A cabinet's front is 1.5 mm sheet with an opening of 550 x 215 mm. Its door, 548 x 213 x 1.5 mm, must lie flush in it and be held at its rim. This part is welded behind the opening. Sizes run from the opening's centre, y upward.

- Three M4 screws hold the door at x 0 and ±229, y 98. The door has three more 4.5 mm holes at the same x, y -98, for which this part needs M4 threads too; they normally stay without screws.
- Two hinges sit at x ±201, with their axis at y -107. Each fixed leaf has two M5 screws, 12.5 mm either side of the hinge's middle and 13.5 mm below the axis.
- The moving leaves' nuts, 8.7 mm across, stand 2 mm behind the door, 13.5 mm above the axis. They need room.
- Switches and sockets behind the door need x ±235, y ±70 free.
- The door is opened for service in damp air.
- 40 a year.

A 1.5 mm sheet holds only two turns of an M4 thread, so this piece has to supply the threads as well as the seat. A flat ring of 4 mm S235 does both: it gives nearly six turns of M4 and five of M5, without loose nuts. It is laser-cut, then drilled and tapped, and welds to the steel front. Bare S235 rusts in damp air, so the ring is powder-coated together with the cabinet after welding, with its threads plugged meanwhile.

Its window is 532 x 181 mm. The door therefore rests on 8 mm at the sides and 16 mm at top and bottom, where the M4 screws need metal. Sheet and door are equally thick, so the door lies flush.

The lower rail reaches 19 mm below the opening to take the hinges' M5 screws. Two 42 mm wide pockets in its upper edge clear the nuts on the door. Three further M4 threads lie along the bottom at y -98.

The model, in build123d:

```python
"""Door frame. The rebate behind the door."""

from build123d import *

def grid(xs, ys):
    return [(x, y) for x in xs for y in ys]


def both(value, about=0):
    return (about - value, about + value)


DOOR_W = 548
DOOR_H = 213
DOOR_GAP = 1
REBATE, REBATE_T = (8, 16), 4
DOOR_SCREWS, DOOR_HOLES = grid((-229, 0, 229), (98,)), grid((-229, 0, 229), (-98,))
HINGE_AT = grid(both(201), (-DOOR_H / 2 - DOOR_GAP / 2,))
HINGE_W = 40
HINGE_DX = 12.5
HINGE_DY = 13.5
HINGE_LOWER = [(x + dx, y - HINGE_DY) for x, y in HINGE_AT for dx in both(HINGE_DX)]
CENTRED_DOWN = (Align.CENTER, Align.CENTER, Align.MAX)
CUT = Mode.SUBTRACT


def above(z):
    """A face that looks up at z; holes are sunk against the way that a face looks."""
    return Pos(0, 0, z)


def on(face, spots):
    return [face * Pos(*spot) for spot in spots]


def drill(places, d, depth):
    with Locations(*places):
        Cylinder(d / 2, depth, align=CENTRED_DOWN, mode=CUT)


def block(xs, ys, zs, r=0, face=Location(), mode=Mode.ADD):
    """A box between the given bounds, its upright edges rounded by r."""
    with BuildSketch(Plane(face * Pos(sum(xs) / 2, sum(ys) / 2, zs[0]))) as plan:
        RectangleRounded(xs[1] - xs[0], ys[1] - ys[0], r) if r else Rectangle(xs[1] - xs[0], ys[1] - ys[0])
    extrude(plan.sketch, zs[1] - zs[0], mode=mode)


half_w, half_h = DOOR_W / 2, DOOR_H / 2
with BuildPart() as frame:
    block(both(half_w + 10), (-half_h - 20, half_h + 8), (0, REBATE_T), 4)
    block(both(half_w - REBATE[0]), both(half_h - REBATE[1]), (0, REBATE_T), 6, mode=CUT)
    for x, y in HINGE_AT:
        block(both(HINGE_W / 2 + 1, x), (y + 5, y + 40), (0, REBATE_T), 3, mode=CUT)
    drill(on(above(REBATE_T), DOOR_SCREWS + DOOR_HOLES), 4, REBATE_T)
    drill(on(above(REBATE_T), HINGE_LOWER), 5, REBATE_T)

result = frame.part
```
